Two plates on a round stainless bar form the fork through which a knee exerciser's carriage pushes the leg frame; this one takes the end of the pivot screw. The bar is 20 mm thick and lies parallel to the pivot axis, 20 mm from it. An 8 mm shoulder screw comes through the other plate, and its shoulder ends on this plate's inner face, 7 mm from the other; an M6 thread 11 mm long follows, with room behind for a 3 mm nut. Between the plates swings an eye 5 mm thick and of 9 mm radius. The thrust is 1,100 N, nearly square to the line from pivot to bar, and in the worst case one plate takes it all. The frame is wiped daily. One per machine makes 1,500 a year.

Thrust across the plate bends it at the bar. The lever from the pivot to the bar's surface is 10 mm, so one plate alone carries 1,100 N × 10 mm = 11 N m. With 5 mm thickness and 16 mm width the section modulus is 213 mm³ and the stress 52 MPa, low for stainless 304.

The outline is a round end of 8 mm radius that runs into a hollow of 10 mm radius, so the plate seats on the bar. I weld it on the outer face and across both ends of the hollow, and leave the inner corner free: the eye passes 1 mm from the bar and has only 2 mm to share between the plates, so a 3 mm bead there would jam it. Laser cutting gives this outline from sheet, with no bend.

The eye is M6, not 8 mm: the shoulder then has a face to tighten on, and the swinging eye keeps its play. I drill and tap it after welding, through the other plate's eye, so both stay in line. Five millimetres of thread leaves 6 mm of screw for the locking nut behind.

CAD program (FreeCAD, mm):

```python
"""Tapped fork lug."""

import math

import FreeCAD as App
import Part
from FreeCAD import Vector

PLATE_5 = 5  # thickness of the fork's plates
STRUT_EAR = 5
BARREL_D = 20
FORK_LENGTH = 20
FORK_R = 8
eye = 6

ear_half = STRUT_EAR + 2
tip_x = FORK_LENGTH - ear_half
tip_y = math.sqrt((BARREL_D / 2) ** 2 - ear_half ** 2)

# Outline: round end, straight sides, flat tips and the barrel's seat
top = Vector(0, FORK_R, 0)
bottom = Vector(0, -FORK_R, 0)
top_outer = Vector(tip_x, FORK_R, 0)
top_inner = Vector(tip_x, tip_y, 0)
bottom_inner = Vector(tip_x, -tip_y, 0)
bottom_outer = Vector(tip_x, -FORK_R, 0)

outline = Part.Wire([
    Part.Arc(top, Vector(-FORK_R, 0, 0), bottom).toShape(),
    Part.LineSegment(bottom, bottom_outer).toShape(),
    Part.LineSegment(bottom_outer, bottom_inner).toShape(),
    Part.Arc(bottom_inner, Vector(FORK_LENGTH - BARREL_D / 2, 0, 0), top_inner).toShape(),
    Part.LineSegment(top_inner, top_outer).toShape(),
    Part.LineSegment(top_outer, top).toShape(),
])

lug = Part.Face(outline).extrude(Vector(0, 0, PLATE_5))
lug = lug.cut(Part.makeCylinder(eye / 2, PLATE_5))

result = lug
Part.show(result)
```
